A small robot arm holds to the table by a soft disc whose middle is pulled up. Design the piece that pulls it. Heights are from the table with the disc pulled up; released, the piece drops 1.8 mm.

- The disc is moulded round your lower end and must not tear off. Its hub is 24 mm across at the top and fills 1.8 to 6.6 mm.
- A coil spring, 10 mm outside and 8.4 mm inside, stands on you at 7.4 mm and pushes down.
- You slide through a slot of 7.3 x 3.9 mm, from 13.5 to 15.5 mm high, which also keeps you from turning.
- A hand lever straddles your top with a gap of 3.8 mm. Its cross pin lies at 27.5 mm: 2.5 mm thick, with ridges to 2.6 mm at mid-length. The pin must sit fast in you and turn in the lever.

The pull is 60 N and can last for days, indoors. 5,000 a year.

A pull that lasts for days calls for a plastic that creeps little, so I mould it in 30 % glass-filled nylon.

The foot is a head of 20 x 2 mm inside the rubber hub. Four 2.4 mm holes through it let the rubber lock in. A 6 mm recess below widens downward, so it holds no rubber against the pull; it cores out the thick nylon under the blade. A collar of 10.4 mm rises to 7.4 mm, 0.8 mm clear of the rubber, so the spring stands on nylon.

Above it a flat blade, 7.1 x 3.7 mm at its root, passes inside the spring and through the slot. It narrows by 0.6° a side for the mould.

The pin's hole is 2.47 mm, so the ridges bite. Beside it 4.2 x 3.3 mm of blade remain: 60 / 13.9 = 4.3 MPa. There are 2.6 mm of material above the hole. A side core forms it.

The model, in build123d:

```python
"""Lift stem."""

import math
from functools import cache
from build123d import *

DRAFT = 0.6
PIN_PRESS = 0.03
LIFT = 1.8
LEVER_Z = 27.5
LEVER_PIN = 2.5
STEM_W, STEM_T, STEM_HEAD, STEM_SEAT = 7, 3.6, 20, 7.4
BASE_SPRING_D = 10
CUT = Mode.SUBTRACT
FRONT = Plane.XZ


def polar(radius, angle):
    return radius * math.cos(math.radians(angle)), radius * math.sin(math.radians(angle))


def lean(height, angle=DRAFT):
    return abs(height) * math.tan(math.radians(angle))


def drafted(figure, z0, z1, mode=Mode.ADD, on=Plane.XY, angle=DRAFT):
    """A prism of what figure() draws, full size at z0 and narrower toward z1."""
    root = Plane(on.offset(z0).origin, z_dir=on.z_dir * math.copysign(1, z1 - z0))
    with BuildSketch(on.offset(z0)) as sketch:
        figure()
    with BuildPart() as prism:
        extrude(sketch.sketch, abs(z1 - z0), dir=root.z_dir)
        if angle:
            draft(prism.faces() - prism.faces().filter_by(root), root, angle)
    add(prism.part, mode=mode)


def oblong(x0, x1, y0, y1, mode=Mode.ADD):
    with Locations(((x0 + x1) / 2, (y0 + y1) / 2)):
        Rectangle(abs(x1 - x0), abs(y1 - y0), mode=mode)


def rib(x0, x1, y0, y1, z0, z1, mode=Mode.ADD, on=Plane.XY, angle=DRAFT):
    drafted(lambda: oblong(x0, x1, y0, y1), z0, z1, mode, on, angle)


def peg(d, z0, z1, spots=((0, 0),), mode=Mode.ADD, on=Plane.XY, angle=0):
    """Round bosses, of diameter d at z0; with an angle they narrow toward z1."""
    radii = (d / 2, d / 2 - lean(z1 - z0, angle))[:: 1 if z1 > z0 else -1]
    with Locations(*[on.location * Pos(x, y, (z0 + z1) / 2) for x, y in spots]):
        if angle:
            Cone(*radii, abs(z1 - z0), mode=mode)
        else:
            Cylinder(d / 2, abs(z1 - z0), mode=mode)


def bore(d, z0, z1, spots=((0, 0),), on=Plane.XY, angle=0):
    peg(d, z0, z1, spots, CUT, on, angle)


STEM_LOW = LIFT + 1.4
STEM_KEYS = [polar(7.6, angle) for angle in (45, 135, 225, 315)]


@cache
def make_lift_stem():
    with BuildPart() as stem:
        peg(STEM_HEAD, STEM_LOW, STEM_LOW + 2)
        bore(2.4, STEM_LOW, STEM_LOW + 2, STEM_KEYS)
        peg(BASE_SPRING_D + 0.4, STEM_LOW + 2, STEM_SEAT)
        rib(-STEM_W / 2 - 0.05, STEM_W / 2 + 0.05, -STEM_T / 2 - 0.05, STEM_T / 2 + 0.05, STEM_SEAT, LEVER_Z + 3.8)
        bore(6, STEM_LOW, STEM_LOW + 2.2, angle=DRAFT)
        bore(LEVER_PIN - PIN_PRESS, -STEM_T, STEM_T, [(0, LEVER_Z)], FRONT)
    return stem.part


result = make_lift_stem()
```
